- Outer half of the thigh cover on an exoskeleton's right leg. An attendant takes it off by hand, without tools, to reach the length levers while the wearer sits.
- Datum: the cover's middle and the leg plane.
- The inner half ends in a rim 28 mm outward of the plane. It is 116 mm deep outside, front to rear, with 2.5 mm walls there.
- The levers stand 28 mm outward, 33 mm ahead of the middle.
- Coloured end pieces are glued to it at both ends alike and come off with it; a notch in the rear edge of each gives a fingertip hold for the pull. They meet it 178 mm from the middle at the front edge, 243 at 19 mm ahead, 228 at 45 behind, 152 at 50 behind, 156 at the rear edge.
- A textured panel, 1 mm thick, lies flush on its flank.
- Crutches and door frames brush past it; indoors.
- 50 a year.

The cover must hold in use and still come off with a pull, so it needs catches rather than screws. I print it in PA12, which bends without cracking and needs no mould.

Five catches reach inside the other half's rim. Each is 14 mm wide and 1.8 thick, with a barb 0.6 mm proud that is ramped both ways. Over a free length of about 10.5 mm the strain is 1.5 × 1.8 × 0.6 / 10.5² = 1.5%, which nylon stands many times. The pull needed is still to be tested.

The flank is crowned on a radius of 365 mm and reaches 36 mm from the leg's plane. With a 3 mm wall it clears the levers by about 3 mm. A 1 mm recess takes the panel, a lip along the front stiffens the long edge, and a 0.5 mm gap at the seam keeps the halves from binding.

CAD program (FreeCAD, mm):

```python
"""Right outer cover. X runs to the hip and Z outward from the leg's plane.
It is drawn as the left one, front toward +Y, and then mirrored, so its front ends up toward -Y.
Top and underside are the thigh's front and rear, as the wearer sits."""

import math
import FreeCAD as App
import Part
from FreeCAD import Vector

COVER_HALF_W = 36
COVER_HALF_D = 58
CROWN_R = 365
COVER_WALL = 3
COVER_TOP_WALL = 2.5
COVER_SEAM = 28
TRIM_EDGE = [(173, 61), (243, 19), (228, -45), (152, -50), (156, -59)]
PANEL_EDGE = [(186, 53), *TRIM_EDGE[1:4], (118, -17)]
PANEL_T = 1
COVER_GAP = 0.5
FORK_HALF, KNEE_OPENING, HIP_OPENING = 29, -150, 65  # the underside is open where shank and pelvic arm swing
COVER_CATCHES, CATCH_W, CATCH_T, CATCH_Z, CATCH_BARB = [(-135, 1), (-30, 1), (76, 1), (-135, -1), (-75, -1)], 14, 1.8, 18, 0.6  # x, top or bottom


def about_y(half):
    return [*half, *((-x, y) for x, y in reversed(half))]


def pad(corners, z0, z1):
    """A polygon in (x, y), extruded along Z."""
    points = [Vector(x, y, z0) for x, y in corners]
    return Part.Face(Part.makePolygon(points + points[:1])).extrude(Vector(0, 0, z1 - z0))


def pad_along_x(corners, x0, x1):
    """A polygon in (y, z), extruded along X."""
    points = [Vector(x0, y, z) for y, z in corners]
    return Part.Face(Part.makePolygon(points + points[:1])).extrude(Vector(x1 - x0, 0, 0))


def crown(inset):
    """The space between the leg's plane and the thigh cover's crowned outer side."""
    radius = CROWN_R - inset
    centre_z = COVER_HALF_W - CROWN_R
    half = math.sqrt(radius ** 2 - centre_z ** 2)
    start, end = Vector(-300, -half, 0), Vector(-300, half, 0)
    arc = Part.Arc(start, Vector(-300, 0, centre_z + radius), end).toShape()
    chord = Part.LineSegment(end, start).toShape()
    return Part.Face(Part.Wire([arc, chord])).extrude(Vector(600, 0, 0))


def cover_body(side_inset, top_inset, half_length):
    top, seam = COVER_HALF_D - top_inset, COVER_SEAM
    section = [(top, seam), (top - 12, seam + 12), (10 - top, seam + 12), (-top, seam + 2), (-top, seam)]
    return pad_along_x(section, -half_length, half_length).common(crown(side_inset))


def cover_shell():
    """The outer half of the thigh cover between the trims, with the recess of the side panel."""
    shell = cover_body(0, 0, 280).cut(cover_body(COVER_WALL, COVER_TOP_WALL, 290))
    for x0, x1 in ((-281, KNEE_OPENING), (HIP_OPENING, 281)):
        shell = shell.cut(Part.makeBox(x1 - x0, 30, 2 * FORK_HALF, Vector(x0, -70, -FORK_HALF)))
    shell = shell.common(pad(about_y(TRIM_EDGE), -100, 100))
    recess = pad(about_y([(PANEL_EDGE[0][0] + 80, PANEL_EDGE[0][1]), (260, -52), (154, -52), PANEL_EDGE[-1]]), 10, 50)
    return shell.cut(recess.cut(crown(PANEL_T)))


def catch_barb(side, x):
    """Ramped both ways, so that the outer cover is pushed on and pulled off by hand"""
    wall = COVER_HALF_D - COVER_TOP_WALL
    corners = [(side * (wall - 0.4), CATCH_Z - 2), (side * (wall + CATCH_BARB), CATCH_Z), (side * (wall - 0.4), CATCH_Z + 1)]
    return pad_along_x(corners, x - CATCH_W / 2, x + CATCH_W / 2)


def make_left_outer_cover():
    """Pulls off sideways without a tool, to reach the length levers while the robot sits."""
    inside = COVER_HALF_D - COVER_TOP_WALL
    shell = cover_shell().cut(Part.makeBox(600, 200, 60 + COVER_SEAM + COVER_GAP, Vector(-300, -100, -60)))
    additions = [Part.makeBox(320, 2, 5.4, Vector(-160, inside - 5, 25))]  # stiffening lip
    for x, side in COVER_CATCHES:
        y = side * (inside - CATCH_T / 2)
        corner = Vector(x - CATCH_W / 2, y - CATCH_T / 2, CATCH_Z - 2)
        additions.append(Part.makeBox(CATCH_W, CATCH_T, 30.4 - (CATCH_Z - 2), corner))
        additions.append(catch_barb(side, x))
    return shell.multiFuse(additions).removeSplitter()


piece = make_left_outer_cover()

result = piece.mirror(Vector(0, 0, 0), Vector(0, 1, 0))
Part.show(result)
```
